Lowest chassis plate of a tall 55 kg indoor robot; weight is welcome here. 100 a year. Datum: centre, x across, y to the rear; underside 46 mm above the floor, in a tub of inner radius 309.

- Wheels 170×44 at x ±140, axles 85 above the floor, travel +8/−12; brakes 80 across, x 86–106. With the side castor's bridge off, motors slide 26 outward, then drop out. Keys reach (±77,0) from below.
- Castors at radius 227 on both axes trail by 22, sweep 124 circles and carry up to 330 N each. Bridges: M6, 176 across the radius, 52 along it.
- Posts: M8 (±108,±140), M6 (±85,±55). Skids: M6 (±140,±249).
- Battery 92×268, plugs 8 more at +y, straps 132×25 at y ±90, dropping out; tray M5, 122×256.
- Insulators 12 across, (±62,165).
- M4: tub, radius 250, every 30° except on the axes; bearings (±50.7,−157±10); pairs across the radius: drivers (±160,160), 88; contactor (−160,−160), 54; guard (194,194), 66.

Nearly every neighbour asks for a hole or an opening in one flat plane, so this is a laser-cut plate, tapped and powder coated. I take mild steel, 4 mm thick. A castor's 330 N reaches the plate through two bridge feet. As a side castor rolls, its wheel trails 22 mm toward one of them, which takes 330 × 110/176 = 206 N. That, at 130 mm from a post and over at least 100 mm of plate, gives about 100 MPa, against a yield of 235.

The outline is a 300 mm radius. Castor openings of 128 mm would leave a 9 mm strip at the rim, so they run out through it. The wheel openings are 174 mm long, for a tyre that cuts the plate over 164 mm at full drop. They reach out to x = 193, where a motor has slid 26 mm and can fall through. Notches clear the brakes, and slots let the keys in.

The battery and its straps have 2 mm of play all round. M4 and M5 threads are tapped in the plate. The bridges get 8.7 mm holes for clinch nuts. Threads and nut holes are masked from the powder. Outline and openings are broken by 0.3 mm, since hands work here. In plan, the corners where one opening runs into another are rounded by 2 mm: left sharp, the worst would be 58° points at (±193,±54).

CAD program (CadQuery, mm):

```python
"""Base plate; its underside lies on z = 0, which is 46 mm above the floor."""

import math
import cadquery as cq

WALL = 3  # formed ABS shells
BREAK = 0.3  # cut edges that a hand meets
CORNER_R = 2  # in plan, where one opening runs into another
PLATE = 4
CLEAR = {3: 3.4, 4: 4.5, 5: 5.5, 6: 6.6, 8: 9}
CLINCH = {5: (6.4, 8.7, 2), 6: (8.7, 11, 4)}  # self-clinching nuts: hole, across, high
SIDES = (1, -1)
CROSS = (0, 90, 180, 270)
TUB_Z = 37
PAD_H = 6
PADS = [(250 * math.cos(math.radians(a + b)), 250 * math.sin(math.radians(a + b))) for a in CROSS for b in (30, 60)]
CASTOR_OUT = 249
CASTOR_TRAIL = 22
CASTOR_ROOM = 128
CASTOR_R = CASTOR_OUT - CASTOR_TRAIL
BRIDGE_BOLTS = (176, 52)
SKIDS = [(x * 140, y * CASTOR_OUT) for x in SIDES for y in SIDES]
BASE_Z = TUB_Z + PAD_H + WALL
BASE_TOP = BASE_Z + PLATE
BASE_PLATE_R = 300
POST_X = 108
POST_Y = 140
POSTS = [(x * POST_X, y * POST_Y) for x in SIDES for y in SIDES]
TRACK = 280
WHEEL_WELL = (103, 167, 87)  # opening under each wheel: from x, to x, half length
WHEEL_DRAW = 26  # the base plate's opening is so much longer: a hub motor slides out of its carrier and drops through
BRAKE_WELL = (84, 38)  # the opening's notch under each brake: from x, half length
KEY_WELL = (70, 14)  # its slot under each axle's set screw, for the key: from x, width
AXLE_END = -72
CARRIER_T = 34
GUIDE_Y = 55
CARRIER_X = TRACK / 2 + AXLE_END + CARRIER_T / 2
GUIDES = [(s * CARRIER_X, s * y * GUIDE_Y) for s in SIDES for y in SIDES]
ROLL_Y = -157
ROLL_PLAY = 0.3
ROLL_BLOCK, ROLL_BOLTS = (16, 32, 8), 20  # two like halves make each bearing of the anti-roll bar
ROLL_Z = BASE_TOP + ROLL_BLOCK[2]
LEVER_X = 59
BATTERY, BATTERY_PLUG, BATTERY_PLAY = (92, 268, 128), 8, 2
TRAY_BOLTS = (122, 256)
STRAP_Y = 90
STRAP_W = 25
STRAP_LENGTH = 132
BAY_R, BAY_OUTER = 226, 275  # drivers, contactor and charge guard stand in the bays between the castors
DRIVER_BOLTS = 88
CONTACTOR_BOLTS = 54
FUSE_BOLTS = 66
CONTACTS = [(s * 62, 165) for s in SIDES]
CONTACT_HOLE = 12
# Corners where one opening runs into another, in the quarter toward +x and +y
WHEEL_END = WHEEL_WELL[1] + WHEEL_DRAW
WHEEL_CORNERS = [(WHEEL_END, math.sqrt((CASTOR_ROOM / 2) ** 2 - (CASTOR_R - WHEEL_END) ** 2)), (WHEEL_WELL[0], BRAKE_WELL[1]), (BRAKE_WELL[0], KEY_WELL[1] / 2)]
BATTERY_CORNERS = [(BATTERY[0] / 2 + BATTERY_PLAY, STRAP_Y + s * (STRAP_W / 2 + BATTERY_PLAY)) for s in SIDES]


def grid(x, y):
    return [(i * x / 2, j * y / 2) for i in SIDES for j in SIDES]


def pair(x):
    return [(x / 2, 0), (-x / 2, 0)]


def pos(x, y, z=0):
    return cq.Location(cq.Vector(x, y, z))


def turn(angle):
    return cq.Location(cq.Vector(0, 0, 0), cq.Vector(0, 0, 1), angle)


def placed(places, points):
    """Where points of a unit's own plan lie, for each place of that unit."""
    return [(at * pos(*p)).toTuple()[0][:2] for at in places for p in points]


BRIDGES = [turn(a - 90) * pos(0, CASTOR_R, BASE_TOP) for a in CROSS]
BAYS = [turn(a - 45) * pos(0, BAY_R, BASE_TOP) for a in CROSS[:3]]
DRIVERS, CONTACTOR = BAYS[:2], BAYS[2]
GUARD = BAYS[0] * pos(0, BAY_OUTER - BAY_R)
ROLL_AT = pos(0, ROLL_Y, ROLL_Z)
ROLL_BLOCKS = [ROLL_AT * pos(s * (LEVER_X - ROLL_PLAY - ROLL_BLOCK[0] / 2), 0) for s in SIDES]
ROLL_HOLES = [(0, s * ROLL_BOLTS / 2) for s in SIDES]
BRIDGE_NUTS = placed(BRIDGES, grid(*BRIDGE_BOLTS))
BASE_THREADS = {4: placed(DRIVERS, pair(DRIVER_BOLTS)) + placed([CONTACTOR], pair(CONTACTOR_BOLTS)) + placed([GUARD], pair(FUSE_BOLTS)) + placed(ROLL_BLOCKS, ROLL_HOLES) + PADS, 5: grid(*TRAY_BOLTS)}


def circles(d, points):
    return cq.Workplane("XY").pushPoints(points).circle(d / 2).extrude(PLATE)


def rounded(x, y, r, points):
    return cq.Workplane("XY").pushPoints(points).rect(x, y).extrude(PLATE).edges("|Z").fillet(r)


def at_corner(edge):
    """Whether an upright edge stands where one opening runs into another, in any quarter."""
    c = edge.Center()
    return any(math.hypot(abs(c.x) - x, abs(c.y) - y) < 0.05 for x, y in WHEEL_CORNERS + BATTERY_CORNERS)


def at_rim(edge):
    c = edge.Center()
    return math.hypot(c.x, c.y) > BASE_PLATE_R - 1


# Where the swinging castors pass the base plate, open to its rim
castor_openings = (
    cq.Workplane("XY")
    .polarArray(BASE_PLATE_R, 0, 360, 4)
    .slot2D(2 * (BASE_PLATE_R - CASTOR_R) + CASTOR_ROOM, CASTOR_ROOM)
    .extrude(PLATE)
)

# Where the drive wheels pass, with their brakes and keys
near, far, half = WHEEL_WELL
wheel_openings = rounded(WHEEL_END - near, 2 * half, 10, pair(near + WHEEL_END))
brake_openings = rounded(far - BRAKE_WELL[0], 2 * BRAKE_WELL[1], 6, pair(BRAKE_WELL[0] + far))
key_openings = (
    cq.Workplane("XY")
    .pushPoints(pair(KEY_WELL[0] + far))
    .slot2D(far - KEY_WELL[0], KEY_WELL[1])
    .extrude(PLATE)
)

# Where the battery drops out with its straps
battery_opening = rounded(BATTERY[0] + 2 * BATTERY_PLAY, BATTERY[1] + BATTERY_PLUG + 2 * BATTERY_PLAY, 5, [(0, BATTERY_PLUG / 2)])
strap_openings = rounded(STRAP_LENGTH + 2 * BATTERY_PLAY, STRAP_W + 2 * BATTERY_PLAY, 3, [(0, STRAP_Y), (0, -STRAP_Y)])

plate = (
    cq.Workplane("XY")
    .circle(BASE_PLATE_R)
    .extrude(PLATE)
    .cut(castor_openings)
    .cut(wheel_openings)
    .cut(brake_openings)
    .cut(key_openings)
    .cut(battery_opening)
    .cut(strap_openings)
)
plate = plate.edges("|Z").filter(at_rim).fillet(5)
plate = plate.edges("|Z").filter(at_corner).fillet(CORNER_R)

# The outline and openings are broken, but not the round holes that screws, nuts and insulators fill
plate = plate.faces("|Z").edges().chamfer(BREAK)

plate = (
    plate.cut(circles(CLEAR[8], POSTS))
    .cut(circles(CLEAR[6], GUIDES + SKIDS))
    .cut(circles(CLINCH[6][0], BRIDGE_NUTS))
    .cut(circles(CONTACT_HOLE + 0.2, CONTACTS))
)
for d, points in BASE_THREADS.items():
    plate = plate.cut(circles(d, points))

result = plate
```
